A small robot boat is pushed and steered by two propellers, and this one, to starboard, must drive it ahead when it turns clockwise as seen from astern. It gives about 0.2 N at 370 rpm for 10 mN m, runs up to 700 rpm, and sees 40 mN m when weed jams it, in chlorinated or salt pool water. Measured from the shaft's end shoulder, the shaft ahead is 4.4 mm across with a flat 1.7 mm from its axis, and a bearing bush ends 18.1 mm ahead; an M3 thread runs 7 mm astern for a lock nut 5.5 mm across flats and 4 mm high. A guard strap, 6.5 to 19.5 mm ahead of the shoulder, leaves a radius of 29 mm; 20,000 a year.

The guard allows a radius of 29 mm; 26.5 leaves at least 2.5 mm of clearance. Low speed and little power favour broad blades, so there are three, with a chord of 38 mm at 17 mm radius.

Glass-filled PP suits wet service and keeps thin blades stiff: at 17 mm radius they are 1.7 mm thick in the middle and 0.9 mm at their blunt edges. Seen along the shaft no blade spans more than about 87 of its 120 degrees. The blades therefore never overlap, and the tool opens along the axis without slides.

The hub is 11.5 mm across and 29 mm long. Its bore carries the shaft's flat, which takes the torque. A floor 1.8 mm thick is clamped between the shaft's shoulder and the nut, and the nut sits in an 8.4 mm recess inside the hub. The blades are right-handed, to push ahead when turning clockwise.

The model, in CadQuery:

```python
"""Starboard propeller. z runs astern along the shaft's axis; the shaft's end shoulder lies at z = 121.5."""

from math import atan, cos, pi, radians, sin, tan
import cadquery as cq

THREAD_FROM = 122
SEAT_D = 4.4
FLAT_AT = 1.7
PROP_R, HUB_D, HUB_FROM, HUB_END, BLADES, BLADE_T, BLADE_EDGE = 26.5, 11.5, 104, 133, 3, 2, 1.2
BLADE_LEAD, BLADE_PHASE = 105, 45
BLADE_ROWS = [(4, 14), (8, 27), (12.5, 36), (17, 38), (21, 33), (23.8, 24), (25.7, 13), (PROP_R - 0.2, 5)]  # radius, chord
PROP_MIDDLE = (HUB_FROM + HUB_END) / 2


def slope(angle):
    return tan(radians(angle))


def peg(z0, z1, d, draft):
    """A round pin on the shaft's axis, d across at z0, which narrows toward z1 by the draft."""
    length = abs(z1 - z0)
    way = cq.Vector(0, 0, 1 if z1 > z0 else -1)
    return cq.Workplane(obj=cq.Solid.makeCone(d / 2, d / 2 - length * slope(draft), length, cq.Vector(0, 0, z0), way))


def blade_angle(r):
    """From the propeller's plane, in radians: a true helix, eased near the hub."""
    return atan(BLADE_LEAD / (2 * pi * (r + 24 / r)))


def blade_section(r, chord):
    """Two arcs between blunt edges."""
    angle, edge = blade_angle(r), BLADE_EDGE / 2
    y, z = cos(angle) * chord / 2, sin(angle) * chord / 2
    bulge = (BLADE_T - BLADE_EDGE) / 2 * min(1, chord / 20)
    by, bz = -sin(angle) * bulge, cos(angle) * bulge
    return (
        cq.Workplane("YZ", origin=(r, 0, PROP_MIDDLE))
        .moveTo(-y, edge - z)
        .threePointArc((by, edge + bz), (y, edge + z))
        .lineTo(y, z - edge)
        .threePointArc((-by, -edge - bz), (-y, -edge - z))
        .close()
        .val()
    )


# Hub
prop = (
    cq.Workplane("XZ")
    .polyline([(0, HUB_FROM), (HUB_D / 2 - 0.2, HUB_FROM), (HUB_D / 2, PROP_MIDDLE), (HUB_D / 2 - 0.2, HUB_END), (0, HUB_END)])
    .close()
    .revolve(360, (0, 0, 0), (0, 1, 0))
)

# Blades
blade = cq.Workplane(obj=cq.Solid.makeLoft([blade_section(*row) for row in BLADE_ROWS]))
for k in range(BLADES):
    prop = prop.union(blade.rotate((0, 0, 0), (0, 0, 1), -90 + BLADE_PHASE + 360 * k / BLADES))

# Tapered bore with a flat
flat = (
    cq.Workplane("YZ", origin=(-4, 0, 0))
    .polyline([(FLAT_AT + 0.02, THREAD_FROM), (4, THREAD_FROM), (4, HUB_FROM), (FLAT_AT + 0.19, HUB_FROM)])
    .close()
    .extrude(8)
)
prop = prop.cut(peg(THREAD_FROM - 0.5, HUB_FROM, SEAT_D + 0.04, -0.52).cut(flat))  # seats on the shaft's shoulder

# Thread's clearance and the nut's recess
clearance = cq.Workplane("XY", origin=(0, 0, THREAD_FROM - 1)).circle(3.2 / 2).extrude(HUB_END - THREAD_FROM + 1)
prop = prop.cut(clearance).cut(peg(THREAD_FROM + 1.3, HUB_END, 8.4, -0.7))

result = prop
```
